A folded sheet cover on our robot has a small hole at each upper rear corner, where its bends meet. It needs closing from inside to keep out dust and a 1 mm wire.
Measure from the inner edge where the upright rear wall meets the sloping roof. The hole lies 1.7 to 3.7 mm below that edge and reaches 3 mm in from the side wall. It runs on round the corner: from 3.7 mm below the edge up to the roof, the side wall stops 2.5 mm short of the rear wall. From the edge, the roof rises forward at 41.6 degrees. The side wall is flat, with 20 mm free forward of the rear wall and 15 mm free below the edge. Keep within 8 mm of the side wall, as wires pass beyond.
Nothing loads it, but it must stay put when the cover is taken off. Dry indoor air; 3,000 a year, two to a robot.

Three sheet faces meet here with the usual bending errors, so the seal has to give. Closed-cell foam does that and lets no dust through. I take it self-adhesive and stick it to the flat side wall, so that it stays with the cover.

At 6 mm thick, it covers the 3 mm hole and goes 3 mm beyond, still inside the 8 mm allowed. One edge follows the rear wall and reaches 11.7 mm below the corner, well past the hole. The top edge rises at the roof's own angle, so it lies along the sheet. As drawn, both edges only touch the sheet, and a bending error would leave a gap, so the piece must be stuck on pushed about 1 mm into the rear wall and the roof. The piece is 14 mm long, which bridges the 2.5 mm gap in the side wall and gives the adhesive a fair area and a finger something to press on.

Corners are rounded to 1.5 mm. The outline is one stroke of a steel-rule die. The two corners are mirror images and only one face is sticky, so half the pieces are cut with the foam turned over: 1,500 of each hand a year.

CAD program (build123d, mm):

```python
"""Corner seal. x runs to the rear, y up and z through the thickness; the inner edge of rear wall and roof lies at x = 213.5, y = 124.7."""

import math
from collections import namedtuple
from build123d import *

STOCK = 1.5
LEAD_IN = 0.5
SHEET = 1.5
PITCH = {3: 0.5, 4: 0.7, 5: 0.8, 6: 1, 8: 1.25}


def grown(circles, by):
    return [(u, v, r + by) for u, v, r in circles]


BOX_X = 215
BOX_T = SHEET
BOX_EAVE = 125
BOX_RIDGE = (140, 191)
Flat = namedtuple("Flat", "side outline rise island", defaults=[STOCK, None])  # a face milled from `rise` above it
Bore = namedtuple("Bore", "side at d depth fit", defaults=[False])  # a fit is held to IT7, and has a lead-in
Drill = namedtuple("Drill", "side points d depth reamed", defaults=[False])
Tap = namedtuple("Tap", "side points m depth fine", defaults=[None])  # `fine` is the pitch, if not coarse
Spot = namedtuple("Spot", "side points d rise")  # a counterbore or spot face, whose floor is `side`
Groove = namedtuple("Groove", "side path width depth")  # round-ended, between two points


def arcs(circles, grow=0):
    """Start, middle and end of each arc of the line that runs taut round the circles."""
    circles = grown(circles, grow)
    normals = [math.atan2(b[1] - a[1], b[0] - a[0]) - math.acos(round((a[2] - b[2]) / math.dist(a[:2], b[:2]), 13)) for a, b in zip(circles, circles[1:] + circles[:1])]
    found = []
    for k, (u, v, r) in enumerate(circles):
        sweep = (normals[k] - normals[k - 1]) % math.tau - math.tau * (r < 0)
        found.append([(u + r * math.cos(normals[k - 1] + f * sweep), v + r * math.sin(normals[k - 1] + f * sweep)) for f in (0, 0.5, 1)])
    return found


def outline(circles, grow=0):
    with BuildSketch() as sketch:
        if len(circles) == 1:
            with Locations(circles[0][:2]):
                Circle(circles[0][2] + grow)
        else:
            corners = arcs(circles, grow)
            with BuildLine():
                for before, corner in zip(corners[-1:] + corners, corners):
                    if math.dist(before[2], corner[0]) > 1e-6:
                        Line(before[2], corner[0])
                    ThreePointArc(*corner)
            make_face()
    return sketch.sketch.face()


def turned(profile, corner=0):
    """A profile (r, z) revolved about z."""
    with BuildPart() as body:
        with BuildSketch(Plane.XZ) as section:
            Polygon(*profile, align=None)
            if corner:
                fillet([v for v in section.vertices() if v.X > 0], corner)
        revolve(axis=Axis.Z)
    return body.part


def tap_drill(cut):
    """Diameter and full depth of the hole under a thread."""
    pitch = cut.fine or PITCH[cut.m]
    return round(cut.m - pitch + 0.01, 1), cut.depth + 2 * pitch


def drill_point(d):
    return d / 2 * math.tan(math.radians(20))


def slot(path, width):
    return outline([(*end, width / 2) for end in path])


def cutters(cut):
    """The room that a machined feature takes."""
    if isinstance(cut, Groove):
        with BuildPart() as track:
            extrude(cut.side.plane * slot(cut.path, cut.width), cut.depth, dir=-cut.side.normal)
        return [track.part]
    if isinstance(cut, Flat):
        face = outline(cut.outline) - outline(cut.island) if cut.island else outline(cut.outline)
        with BuildPart() as flat:
            extrude(cut.side.plane * face, cut.rise + 0.5, dir=cut.side.normal)
        return [flat.part]
    if isinstance(cut, Bore):
        r, lead = cut.d / 2, LEAD_IN * cut.fit
        profile = [(0, -cut.depth), (r, -cut.depth), *([(r, -lead)] if lead else []), (r + lead, 0), (0, 0)]
    elif isinstance(cut, Spot):
        profile = [(0, 0), (cut.d / 2, 0), (cut.d / 2, cut.rise), (0, cut.rise)]
    elif isinstance(cut, Drill):
        profile = [(0, -cut.depth - drill_point(cut.d)), (cut.d / 2, -cut.depth), (cut.d / 2, 1), (0, 1)]
    else:
        d, depth = tap_drill(cut)
        profile = [(0, -depth - drill_point(d)), (d / 2, -depth), (d / 2, -cut.depth), (cut.m / 2, -cut.depth), (cut.m / 2, 1), (0, 1)]
    hole = turned(profile)
    return [at * hole for at in cut.side.at(*([cut.at] if isinstance(cut, Bore) else cut.points))]


def machine(cuts):
    """Takes faces, bores and holes, in this order, off the piece that is being built."""
    for kinds in (Flat, Bore, (Spot, Groove), (Drill, Tap)):
        if rooms := [room for cut in cuts if isinstance(cut, kinds) for room in cutters(cut)]:
            add(rooms, mode=Mode.SUBTRACT)


BOX_BACK = BOX_X - BOX_T / 2
CORNER_SEAL_T = 6


def corner_seal_blank():
    """Closes the hole at an upper rear corner of the cover from inside."""
    x, rise = BOX_X - BOX_T, (BOX_RIDGE[1] - BOX_EAVE) / (BOX_BACK - BOX_RIDGE[0])
    with BuildSketch() as blank:
        Polygon((x, BOX_EAVE - 12), (x, BOX_EAVE - 0.3), (x - 14, BOX_EAVE - 0.3 + 14 * rise), (x - 14, BOX_EAVE - 12), align=None)
        fillet(blank.vertices(), 1.5)
    return blank.sketch.face()


face = corner_seal_blank()
bottom = 0
top = CORNER_SEAL_T
cuts = ()

with BuildPart() as piece:
    extrude(Pos(0, 0, bottom) * face, top - bottom, dir=(0, 0, 1))
    machine(cuts)

result = piece.part
```
